Please design the rear face of a mobile robot's welded sheet shell. Use the floor, the centre plane and the distance behind the robot's middle.

It joins two side walls whose outer faces are 440 apart. Its top edge meets the deck at 392 behind, 392 high. Below, the belly plate's lip ends at 449 behind, 125 high.

Two bumper arms, 21.3 in diameter, slide through it at 147 either side of centre, 156 high. Their guides have heads of 34 that reach 447 behind. At full stroke the bumper tube comes in to 483.

Three distance sensors with M22 stems (panel hole 22.5) look straight back, 242 high, at the centre and 170 to each side. The shell is lowered over the finished frame before the bumper goes on. It sheds rain and carries no other load. One per robot, 60 a year.

The guides reach 447 and the bumper comes in to 483, so the lower face stands at 451. With 1.9 mm sheet that leaves 2 inside and 32 outside. The face is upright from 127 to 317 high, so all three sensors look level without wedges.

The deck ends 59 further in. A sloping strip leads back to it and sheds water, and a last upright strip, 49 high, gives a straight edge to weld to the deck. That makes two parallel bends across a plain 440 wide blank.

The arm holes are 24, which leaves 1.35 round each arm. They can stay open, because this shell only sheds rain.

I cut it by laser from DC01, with all holes in the same pass, fold it, and powder-coat it after welding.

The part in CadQuery (millimetres):

```python
"""Tail panel, drawn as if it faced forward: X points out of its face, Z up. On the robot it is turned half round, so that X points to the rear.
The origin lies on the centre plane, at the outer face's lower edge: 451 behind the robot's middle and 127 above the floor."""

import math

import cadquery as cq

SKIN = 1.9
BEND_R = 2  # inside radius of both bends
CONTROL_HOLE = 22.5
DECK_X, DECK_Y, CORNER = 392, 277, 57
WELL_Y = DECK_Y - CORNER
WALL_Z = 392
NOSE_X, NOSE_ROOT_Z, NOSE_TOP_Z, NOSE_LOW_Z = 451, 343, 317, 127
WINDOW_Z = 242
BUMPER_D = 22
BUMPER_Z = 156
ARM_Y = 147
REAR_SENSORS = (-170, 0, 170)

# The outer face's line, from its lower edge up
wall_x = DECK_X - NOSE_X
top_z = NOSE_TOP_Z - NOSE_LOW_Z
root_z = NOSE_ROOT_Z - NOSE_LOW_Z
wall_z = WALL_Z - NOSE_LOW_Z

# Both bends turn by the same angle, so the inner face's corners lie equally far below the outer ones
bend = math.atan2(-wall_x, root_z - top_z)
drop = SKIN * math.tan(bend / 2)

NOSE = [(0, 0), (0, top_z), (wall_x, root_z), (wall_x, wall_z)]
BACK = [(x - SKIN, z) for x, z in [(0, 0), (0, top_z - drop), (wall_x, root_z - drop), (wall_x, wall_z)]]


def edge_at(point):
    """Selects the bend's edge that crosses the centre plane at this point."""
    x, z = point
    return cq.selectors.NearestToPointSelector((x, 0, z))


panel = (
    cq.Workplane("XZ")
    .polyline(NOSE + BACK[::-1])
    .close()
    .extrude(WELL_Y, both=True)
    .edges(edge_at(BACK[1]) + edge_at(NOSE[2]))
    .fillet(BEND_R)
    .edges(edge_at(NOSE[1]) + edge_at(BACK[2]))
    .fillet(BEND_R + SKIN)
)

bumper_holes = (
    cq.Workplane("YZ")
    .pushPoints([(y, BUMPER_Z - NOSE_LOW_Z) for y in (-ARM_Y, ARM_Y)])
    .circle((BUMPER_D + 2) / 2)
    .extrude(-SKIN)
)
control_holes = (
    cq.Workplane("YZ")
    .pushPoints([(y, WINDOW_Z - NOSE_LOW_Z) for y in REAR_SENSORS])
    .circle(CONTROL_HOLE / 2)
    .extrude(-SKIN)
)

result = panel.cut(bumper_holes).cut(control_holes)
```
